The frame carries one lever key of an amplifier: its pivot, its stops and its contact springs. From the pivot axis, a plate lies 5.5 mm above, with M3 screws at ±10.5 mm across and ±9 mm along. The lever, 6 mm thick with a 17.5 mm round back, rises through the frame; its 15 mm flanges measure 8.6 mm over both. Its shoulders reach 21.6 mm out and must stop 4 mm above the axis. Its bearings are 33.6 mm long on a 2.92 mm pin. A loose 32 mm roller pin, Ø2, swings at 13.5 mm radius from 65° behind the plumb line to 35° in front, and must be kept in. The spring stack, 32 mm wide, hangs from 72 to 92 mm behind, its top 4.9 mm below the axis, on countersunk M2.5 screws at ±10 mm, 76 and 88 mm back. The springs pull with 23 N, the pivot with 220 N, the shoulders push with 160 N. 4,000 a year, indoors.

Between the plate and the shoulders' stop there is exactly 1.5 mm, so the frame is one piece of 1.5 mm steel sheet, cut, bent and zinc-plated. Steel also keeps the spring stack steady: at the front stack screws, whose countersinks leave 21.6 mm of the width, 23 N × 76 mm gives 1,750 / 8.1 mm³ = 215 MPa at most, just under the yield of 235 MPa.

Two ears, 34 mm apart inside, leave the bearings 0.4 mm of play. The pivot holes are reamed in line and lie 1 mm clear of the bends. Each ear is 30 mm long and reaches 16 mm below the pivot, so it covers the roller pin's whole path and keeps it from sliding out.

The lever's slot is 7.4 × 36 mm, so the shoulders meet solid metal from 18 mm outwards. A 10 × 15 mm notch clears the flanges. Behind the lever the sheet steps down to the stack. Holes of 4.2 mm take pressed-in M3 nuts, and countersunk holes centre the stack's screws.

CAD program (FreeCAD, mm):

```python
"""Key frame."""

from math import cos, radians, sin, tan

import FreeCAD as App
import Part
from FreeCAD import Vector

CLEAR = {2: 2.4, 2.5: 2.9, 3: 3.4, 4: 4.5}
OVAL_HEAD = {2.5: 4.7, 3: 6, 4: 7.5}  # countersunk heads
KEY_SCREWS = [(i * 10.5, j * 9) for j in (-1, 1) for i in (-1, 1)]
PIVOT_DROP = 5.5
PIVOT_D = 3
ROLLER_D = 8
ROLLER_ARM = 13.5
PAST_CENTRE = 65
FRAME_T, FRAME_W, FRAME_FRONT, RISER_Y, EAR_W, EAR_DROP = 1.5, 31, -24, 27, 30, 16
FRAME_SLOT, FRAME_NOTCH, CLINCH_HOLE = (7.4, 36), (10, 15), 4.2
STACK_Y = 72
STACK_L = 20
INSULATOR_T = 2.5
POLE_X = 10
STACK_HOLES = (4, 16)
STACK_SCREWS = [(x, y) for x in (-POLE_X, POLE_X) for y in STACK_HOLES]
LONG_T = 1
SHORT_T = 0.8
KINK = 1.5
LONG_SLOPE = 1
LONG_GRADE, LEAF_PITCH = tan(radians(LONG_SLOPE)), INSULATOR_T + (LONG_T + SHORT_T) / 2
ROLLER_Y, ROLLER_Z = ROLLER_ARM * sin(radians(PAST_CENTRE)), -ROLLER_ARM * cos(radians(PAST_CENTRE))
LONG_Z = ROLLER_Z - (ROLLER_D + LONG_T) / 2 - (STACK_Y - ROLLER_Y - KINK) * LONG_GRADE
MAKE_Z = LONG_Z + LEAF_PITCH
STACK_TOP = MAKE_Z + SHORT_T / 2 + INSULATOR_T

ear_x = FRAME_W / 2 + 1.5 * FRAME_T
bend_in, bend_out = FRAME_T, 2 * FRAME_T  # bend radii
riser_back, riser_front = RISER_Y + FRAME_T / 2, RISER_Y - FRAME_T / 2


def centred_box(length, width, height, z):
    return Part.makeBox(length, width, height, Vector(-length / 2, -width / 2, z))


def round_edges(solid, radius, middles):
    """Fillet the edges that have their midpoints at the given points."""
    edges = [
        e for e in solid.Edges
        if any(e.CenterOfMass.distanceToPoint(Vector(*m)) < 1e-5 for m in middles)
    ]
    return solid.makeFillet(radius, edges)


profile = [
    (FRAME_FRONT, PIVOT_DROP - FRAME_T),
    (FRAME_FRONT, PIVOT_DROP),
    (riser_back, PIVOT_DROP),
    (riser_back, STACK_TOP + FRAME_T),
    (STACK_Y + STACK_L, STACK_TOP + FRAME_T),
    (STACK_Y + STACK_L, STACK_TOP),
    (riser_front, STACK_TOP),
    (riser_front, PIVOT_DROP - FRAME_T),
]
points = [Vector(-FRAME_W / 2, y, z) for y, z in profile]
strip = Part.Face(Part.makePolygon(points + points[:1])).extrude(Vector(FRAME_W, 0, 0))
strip = round_edges(strip, bend_out, [(0, riser_back, PIVOT_DROP), (0, riser_front, STACK_TOP)])
strip = round_edges(
    strip,
    bend_in,
    [(0, riser_back, STACK_TOP + FRAME_T), (0, riser_front, PIVOT_DROP - FRAME_T)],
)

inside_x, outside_x = ear_x - FRAME_T / 2, ear_x + FRAME_T / 2
ears_inside = round_edges(
    centred_box(2 * inside_x, EAR_W, EAR_DROP + PIVOT_DROP - FRAME_T, -EAR_DROP),
    bend_in,
    [(x, 0, PIVOT_DROP - FRAME_T) for x in (-inside_x, inside_x)],
)
ears = round_edges(
    centred_box(2 * outside_x, EAR_W, EAR_DROP + PIVOT_DROP, -EAR_DROP),
    bend_out,
    [(x, 0, PIVOT_DROP) for x in (-outside_x, outside_x)],
).cut(ears_inside)

frame = strip.fuse(ears).removeSplitter()
frame = frame.cut(centred_box(*FRAME_SLOT, PIVOT_DROP, 0))
frame = frame.cut(centred_box(*FRAME_NOTCH, PIVOT_DROP, 0))

for x, y in KEY_SCREWS:
    frame = frame.cut(Part.makeCylinder(CLINCH_HOLE / 2, 3 * FRAME_T, Vector(x, y, PIVOT_DROP - 2 * FRAME_T)))

head_r = OVAL_HEAD[2.5] / 2
for x, y in STACK_SCREWS:  # countersunk, so that the screws centre the stack
    hole = Part.makeCylinder(CLEAR[2.5] / 2, 3 * FRAME_T, Vector(x, STACK_Y + y, STACK_TOP - FRAME_T))
    sink = Part.makeCone(0, head_r, head_r, Vector(x, STACK_Y + y, STACK_TOP + FRAME_T - head_r))
    frame = frame.cut(hole).cut(sink)

pivot_x = ear_x + FRAME_T
frame = frame.cut(Part.makeCylinder(PIVOT_D / 2, 2 * pivot_x, Vector(-pivot_x, 0, 0), Vector(1, 0, 0)))

result = frame.removeSplitter()
Part.show(result)
```
